The housing of a torch oscillator is a box of screwed plates with a stepper motor standing inside. This piece closes its top and ties the walls together. Datum: the motor's axis, at the walls' top edge.
- Opening between the near and far walls: y ±21.5. The side covers lie against x −21.5 and x 45.5.
- The motor is 42 mm square, with its sides parallel to the walls. Its rear face is 6.2 mm below the top edge. Its 5 mm rear shaft turns and comes out through the top to a hand wheel.
- A 16 mm round panel connector sits at x 31, y 0. Its thread allows up to 8 mm of wall, and its nut is 19 mm across flats.
- M3 screws come in 3.5 mm below the top edge: through both walls at x −8 and 32, through both covers at y ±15.
- Cable tugs, spatter, dust. 300 units a year.

Eight screws enter from the edges, so the plate must be thick enough to thread sideways, yet it has to stay above the motor. At 6 mm it does both: 0.2 mm remains over the motor, and each M3 thread has at least 1 mm of metal around it. Bent sheet would need flanges, for which there is no height.

It is a plain 67 × 43 mm rectangle in 6061, milled and then anodised. The threads run 7 mm deep from the long edges and 5.5 mm from the short ones. The shaft's hole is 6 mm, half a millimetre clear all round, which leaves little way in for dust. The connector's hole is 16.4 mm, and 6 mm of wall leaves enough of its thread for the nut. The nut hangs beside the motor, whose side is 10 mm from the connector's axis: a flat clears it by 0.5 mm, but a corner would strike it. So hold the nut with a flat toward the motor, and tighten by turning the connector, before the plate goes in.

The model, in build123d:

```python
"""Top plate. The motor's axis is at x -23, y 25.5; z runs up from the plate's underside, so the walls' top edge is at z 6."""

from build123d import *

PITCH = {3: 0.5, 4: 0.7, 5: 0.8, 6: 1, 8: 1.25, 10: 1.5, 12: 1.75}


def grid(us, vs):
    return [(u, v) for u in us for v in vs]


def both(size, centre=0):
    return centre - size, centre + size


MODULE = 1
TEETH = 30
WORM_D = 16
CENTRES = (WORM_D + TEETH * MODULE) / 2
OSC_X0 = -44.5
OSC_X1 = 22.5
OSC_Y1 = 51
OSC_Z1 = 87
OSC_T = 4
TOP_T = 6
OSC_MID, OSC_WORM = (OSC_X0 + OSC_X1) / 2, (-CENTRES, OSC_Y1 / 2)
TOP_SCREW_Z = OSC_Z1 - 3.5
TOP_SCREWS = grid(both(20, OSC_MID), (TOP_SCREW_Z,))
SIDE_TOP_SCREWS = grid(both(15, OSC_Y1 / 2), (TOP_SCREW_Z,))
OSC_SOCKET = (8, OSC_WORM[1])
SOCKET_D = 16
PANEL_PLAY = 0.4


def shifted(points, by):
    return [(u + by[0], v + by[1]) for u, v in points]


WAYS = {"+X": (1, 0, 0), "-X": (-1, 0, 0), "+Y": (0, 1, 0), "-Y": (0, -1, 0), "+Z": (0, 0, 1), "-Z": (0, 0, -1)}
DOWN = (Align.CENTER, Align.CENTER, Align.MAX)


def face(way, level, points=((0, 0),), datum=Location()):
    """Places on the face that looks along `way`; each point gives the two other coordinates, in order."""
    axis = "XYZ".index(way[1])
    return [datum * Plane((*p[:axis], level, *p[axis:]), x_dir=(1, 0, 0) if axis == 2 else (0, 0, 1), z_dir=WAYS[way]).location for p in points]


def block(xs, ys, zs, mode=Mode.ADD):
    with Locations((min(xs), min(ys), min(zs))):
        Box(max(xs) - min(xs), max(ys) - min(ys), max(zs) - min(zs), align=Align.MIN, mode=mode)


def drilled(places, d, depth, lead=0):
    with Locations(*places):
        Cylinder(d / 2, depth, align=DOWN, mode=Mode.SUBTRACT)
        if lead:
            Cone(d / 2, d / 2 + lead, lead, align=DOWN, mode=Mode.SUBTRACT)


def tapped(places, d, depth):
    """A blind thread, with two pitches of the core hole under it."""
    drilled(places, d, depth)
    drilled(places, round(d - PITCH[d], 1), depth + 2 * PITCH[d])


INSIDE_Y = (OSC_T, OSC_Y1 - OSC_T)

with BuildPart() as plate:
    block((OSC_X0, OSC_X1), INSIDE_Y, (0, TOP_T))
    drilled(face("+Z", TOP_T, [OSC_WORM]), 6, TOP_T)
    drilled(face("+Z", TOP_T, [OSC_SOCKET]), SOCKET_D + PANEL_PLAY, TOP_T)
    ends, sides = shifted(TOP_SCREWS, (0, TOP_T - OSC_Z1)), shifted(SIDE_TOP_SCREWS, (0, TOP_T - OSC_Z1))
    tapped(face("-Y", INSIDE_Y[0], ends) + face("+Y", INSIDE_Y[1], ends), 3, 7)
    tapped(face("-X", OSC_X0, sides) + face("+X", OSC_X1, sides), 3, 5.5)

result = plate.part
```
